A quadcopter's motor seat lies on top of a square arm. This part sits under the arm and draws the seat down onto it. Datum: motor axis, arm toward −X.

- The arm is 12.7 mm square and ends at X −14.7.
- Three M3 screws come down from the seat: one through the arm at X −40, and two beside it at (−19.5, ±8). Each side screw pulls with about 170 N when tightened.
- The motor's own screws and shaft clip are reached from below, so the part must stay at least 10 mm from the motor axis.
- When folded, the next arm lies parallel, 40 mm away, with an equal part under it.
- Outdoor use.
- Make 400 a year.

Tightening, not flight, loads this part most. Each side screw pulls 1.65 mm outside the tube's edge, so the plate bends by 170 × 1.65 = 280 N mm there. With about 10 mm of plate length sharing it, 2 mm FR4 sees roughly 42 MPa, well under its strength of about 300 MPa.

The plate is routed flat from sheet and has three 3.2 mm holes. It ends at X −14.5, level with the end of the arm, so a driver reaches the motor's screws. At that end it is 27.5 mm wide, to give the side screws an edge. It narrows to 12.7 mm at X −46, where only the screw through the arm remains. Its corners have a 2 mm radius.

CAD program (CadQuery, mm):

```python
"""Clamp plate."""

import cadquery as cq

TUBE = 12.7  # half-inch square tube
BLACK_SHEET = 2.0  # black FR4
M3_HOLE = 3.2  # ISO 273 close fit
BESIDE_TUBE = 8.0  # from a tube's axis to the screws that pass beside it
SEAT_WIDTH = 27.5
SEAT_TAIL = 46.0
SEAT_SHOULDER = 14.5
SEAT_INNER_SCREW = 40.0
SEAT_SIDE_SCREWS = 19.5
CLAMP_CORNER = 2.0
SEAT_SCREWS = [(-SEAT_INNER_SCREW, 0), (-SEAT_SIDE_SCREWS, -BESIDE_TUBE), (-SEAT_SIDE_SCREWS, BESIDE_TUBE)]

half = [(-SEAT_SHOULDER, SEAT_WIDTH / 2), (-SEAT_TAIL, TUBE / 2)]
plate = (
    cq.Workplane("XY")
    .polyline(half + [(x, -y) for x, y in half[::-1]])
    .close()
    .extrude(BLACK_SHEET)
    .edges("|Z")
    .fillet(CLAMP_CORNER)
)
screw_holes = cq.Workplane("XY").pushPoints(SEAT_SCREWS).circle(M3_HOLE / 2).extrude(BLACK_SHEET)

result = plate.cut(screw_holes)
```
